This is the rear shell of a humanoid robot's waist. It is white like the rest of the torso, comes off for service, and takes knocks only.

The datum lies on the waist axis, 1,000 mm above the floor; y runs backward and z up. The front shell ends at y = −2.3, with a half width of 149 mm at z = −11, 157 at z = 10, 150 at z = 180 and 153 at the top. The upper back shell begins at z = 238, 155 mm in half width and 105 mm deep. The frame offers M3 threads facing backward at x = ±105, y = 85, z = 40 and 205. Two battery packs, 74 mm wide, pass through from z = 23 to 153, centred at x = ±60. Each has an 18 mm wide latch tongue that rises to z = 172, and the packs' lids end at y = 105. They are changed often, by hand. We need 40 a year.

A shell over 300 mm wide, with soft curves and 40 a year, would be slow to repay a mould. I have it sintered in PA12, then filled, sanded and sprayed white. The wall is 3 mm, which leaves something to sand and stands up to knocks. Only over the lowest 10 mm, where the shell turns inward, does it thin, to about 1.5 mm at the rim of the flanks; that edge is the weak spot, and is sanded lightly.

The section is a nearly square half-oval that takes its widths from the front shell. It is 99 to 104 mm deep, so the packs' lids stand 1 mm proud of it at their inner edges and, as the shell rounds off, about 4 mm at their outer ones. It stops 0.6 mm short of both neighbouring shells, which gives an even seam.

Each pack passes through a 76 × 132 mm opening, 1 mm clear all round, with a 20 mm slot above it for the latch tongue. The packs can be changed with the shell in place.

Four 10 mm bosses reach from the shell to the frame's threads. Their screw holes are sunk to leave 3 mm under the heads, so M3 × 10 screws hold the shell from outside and it comes off without opening anything else.

The model, in CadQuery:

```python
"""Lower back."""

import math
import cadquery as cq

CLEAR = {2: 2.4, 2.5: 2.9, 3: 3.4, 4: 4.5, 5: 5.5, 6: 6.6}
SINK = {2: 4.2, 2.5: 5, 3: 6, 4: 7.5, 5: 9.5, 6: 11}
BOSS = 8
SEAM = 0.6
SIDE_X, SIDE_T = 101, 8
FRAME_BACK = 85
SHELF_Z, SHELF_T = 160, 8
LOWER_BACK_BOSSES = (40, 205)
PACK = (74, 160, 130)
PACK_X = 60
PACK_Z = 23
SHELL_WALL = 3
SHELL_SEAM_Y = -2
CHEST_Z = 238
# height, half width, front, back
BELLY = [(-11, 149, 105, 99), (-4, 155, 110, 103), (10, 157, 112, 104), (92, 152, 112, 104), (180, 150, 112, 104), (CHEST_Z - SEAM, 153, 113, 104)]
SIDE_MID = SIDE_X + SIDE_T / 2
LATCH_Z = SHELF_Z + SHELF_T / 2


def section(z, w, back, mid, n=4.5):
    """The outline at height z: 2 w wide at y = mid, closed there, and round to y = back. n: 2 is an ellipse, 6 nearly square."""
    deep = back - mid
    turns = [k * math.pi / 400 for k in range(401)]
    rise = [abs(math.sin(t)) ** (2 / n) if 0 < k < 400 else 0 for k, t in enumerate(turns)]
    fine = [cq.Vector(w * math.copysign(abs(math.cos(t)) ** (2 / n), math.cos(t)), mid + deep * r, z) for t, r in zip(turns, rise)]
    run = [0]
    for a, b in zip(fine, fine[1:]):
        run.append(run[-1] + (b - a).Length)
    points = [fine[0]]
    for k in range(1, 14):
        s = run[-1] * k / 14
        i = max(j for j in range(400) if run[j] <= s)
        points.append(fine[i] + (fine[i + 1] - fine[i]) * ((s - run[i]) / (run[i + 1] - run[i])))
    points.append(fine[-1])
    ways = [cq.Vector(0, way * run[-1] / 14, 0) for way in (1, -1)]
    curve = cq.Edge.makeSpline(points, tangents=ways, parameters=list(range(15)), scale=False)
    return cq.Wire.assembleEdges([curve, cq.Edge.makeLine(points[-1], points[0])])


def even(rows, count=20):
    """Rows at even steps, on curves that pass through the given ones and never overshoot them."""
    steps = [math.hypot(b[0] - a[0], max(abs(v - u) for u, v in zip(a[1:], b[1:]))) for a, b in zip(rows, rows[1:])]
    rates = [[(v - u) / h for u, v in zip(a, b)] for a, b, h in zip(rows, rows[1:], steps)]
    slopes = [rates[0], *([2 * p * q / (p + q) if p * q > 0 else 0 for p, q in zip(a, b)] for a, b in zip(rates, rates[1:])), rates[-1]]
    out = []
    for i in range(count):
        s, k = i * sum(steps) / (count - 1), 0
        while k < len(steps) - 1 and s > steps[k]:
            s, k = s - steps[k], k + 1
        t, h = s / steps[k], steps[k]
        out.append([(1 + 2 * t) * (1 - t) ** 2 * a + t * (1 - t) ** 2 * h * p + t * t * (3 - 2 * t) * b + t * t * (t - 1) * h * q for a, b, p, q in zip(rows[k], rows[k + 1], slopes[k], slopes[k + 1])])
    return out


def inset(rows, wall):
    """The rows of the room inside a wall, open at both ends."""
    out = []
    for k, row in enumerate(rows):
        a, b = rows[max(k - 1, 0)], rows[min(k + 1, len(rows) - 1)]
        slope = (2 * (b[1] - a[1]) + b[3] - a[3]) / 3 / (b[0] - a[0])
        across = wall / math.hypot(1, slope)
        out.append([row[0] + across * slope, *(v - across for v in row[1:])])
    out[0][0] = rows[0][0] - 1
    out[-1][0] = rows[-1][0] + 1
    return out


def belly_skin(wall=0):
    """The back half of the belly as a smooth solid, or the room inside its wall."""
    rows, mid = BELLY, SHELL_SEAM_Y + SEAM / 2
    if wall:
        rows, mid = inset(rows, wall), mid - 1
    return cq.Workplane(obj=cq.Solid.makeLoft([section(z, w, back, mid) for z, w, _, back in even(rows)]))


def rods(y, d, length):
    """Cylinders at the screws that start at y and run to the back."""
    spots = [(x, z) for x in (-SIDE_MID, SIDE_MID) for z in LOWER_BACK_BOSSES]
    return cq.Workplane("XZ", origin=(0, y, 0)).pushPoints(spots).circle(d / 2).extrude(-length)


def window(width, z0, z1):
    """Openings with round corners through the back, one for each pack."""
    return (
        cq.Workplane("XZ", origin=(0, 80, 0))
        .pushPoints([(x, (z0 + z1) / 2) for x in (-PACK_X, PACK_X)])
        .rect(width, z1 - z0)
        .extrude(-40)
        .edges("|Y")
        .fillet(6)
    )


def make_lower_back():
    w, _, h = PACK
    return (
        belly_skin()
        .cut(belly_skin(SHELL_WALL))
        # Screw bosses that rise from the mounting face until they run into the shell
        .union(rods(FRAME_BACK, BOSS + 2, 30).intersect(belly_skin(1.5)))
        # Sunk holes for M3 screws
        .cut(rods(FRAME_BACK, CLEAR[3] + 0.1, 30))
        .cut(rods(FRAME_BACK + 3, SINK[3] + 0.6, 30))
        .cut(window(w + 2, PACK_Z - 1, PACK_Z + h + 1))
        .cut(window(20, PACK_Z + h - 10, LATCH_Z + 9))
    )


result = make_lower_back()
```
